- Joins a mower's blade to its motor shaft, and lets the cutting height be moved 3 mm up or down and locked with a hexagon key.
- Datum: the blade's top face at middle height, on the shaft's axis; upward positive.
- Shaft: 8 mm, with a 10 mm shoulder at 22. A flat, 3 mm from the axis, runs from 4 to 16. A 12 mm washer ends the shaft, its top face at 2, with a nut below. Shoulder and washer are the end stops.
- Blade: 1.52 mm thick, centre hole 18.2, four 5.5 mm holes on a 32 mm circle, one on each arm. M5 × 8 screws come from below.
- 4,000 rpm, 0.4 N m at the peak.
- Wet grass; 4,000 a year.

The end stops fix the two lengths that matter. The hub's top must meet the shoulder after rising 3 mm, so it lies 19 mm above the blade. The ceiling of the recess must meet the washer after sinking 3 mm, so it lies at 5. The recess is 13 mm wide and clears the washer.

Everything but the five threaded holes lies round one axis, so the hub is turned. Aluminium 6061-T6 is light and doesn't rust.

The flange is 44 mm across and 7 thick. An M5 × 8 screw reaches 6.5 mm into it and doesn't come out on top. The blade is centred by a spigot 18 mm across and 1.4 high; it is shorter than the blade is thick, so it doesn't stand out below.

An M5 set screw, 8 long, presses on the flat and ends flush with the 22 mm boss. At 0.4 N m the edge of its 3.8 mm tip holds about 210 N. It faces the gap between two arms, where a key has room.

The part in CadQuery (millimetres):

```python
"""Blade hub."""

import cadquery as cq

BLADE_PCD = 32
BLADE_SCREW_D = 5
SPIGOT_D = 18
SPIGOT_H = 1.4
HUB_FLANGE_D = 44
HUB_FLANGE_T = 7
HUB_D = 22
HUB_L = 19
HUB_SCREW_Z = 10
HUB_RECESS_D, HUB_RECESS_Z, HUB_CHAMFER = 13, 5, 0.4
SPINDLE_D = 8
BLADE_TURN = 45  # the height set screw faces the gap between two arms

flange = cq.Workplane("XY").circle(HUB_FLANGE_D / 2).extrude(HUB_FLANGE_T).edges("%CIRCLE").chamfer(HUB_CHAMFER)
barrel = cq.Workplane("XY").circle(HUB_D / 2).extrude(HUB_L).faces(">Z").edges().chamfer(HUB_CHAMFER)
spigot = cq.Workplane("XY").circle(SPIGOT_D / 2).extrude(-SPIGOT_H).faces("<Z").edges().chamfer(HUB_CHAMFER)

spindle = cq.Workplane("XY").circle(SPINDLE_D / 2).extrude(HUB_L)
recess = cq.Workplane("XY").workplane(offset=-SPIGOT_H).circle(HUB_RECESS_D / 2).extrude(SPIGOT_H + HUB_RECESS_Z)
blade_screws = (
    cq.Workplane("XY")
    .polarArray(BLADE_PCD / 2, BLADE_TURN, 360, 4)
    .circle(BLADE_SCREW_D / 2)
    .extrude(HUB_FLANGE_T)
)
set_screw = cq.Workplane("YZ", origin=(0, 0, HUB_SCREW_Z)).circle(5 / 2).extrude(HUB_D)  # M5 set screw

hub = (
    flange.union(barrel)
    .union(spigot)
    .cut(spindle)
    .cut(recess)
    .faces(">Z")
    .edges(cq.selectors.RadiusNthSelector(0))
    .chamfer(0.3)
    .cut(blade_screws)
    .cut(set_screw)
)

result = hub
```
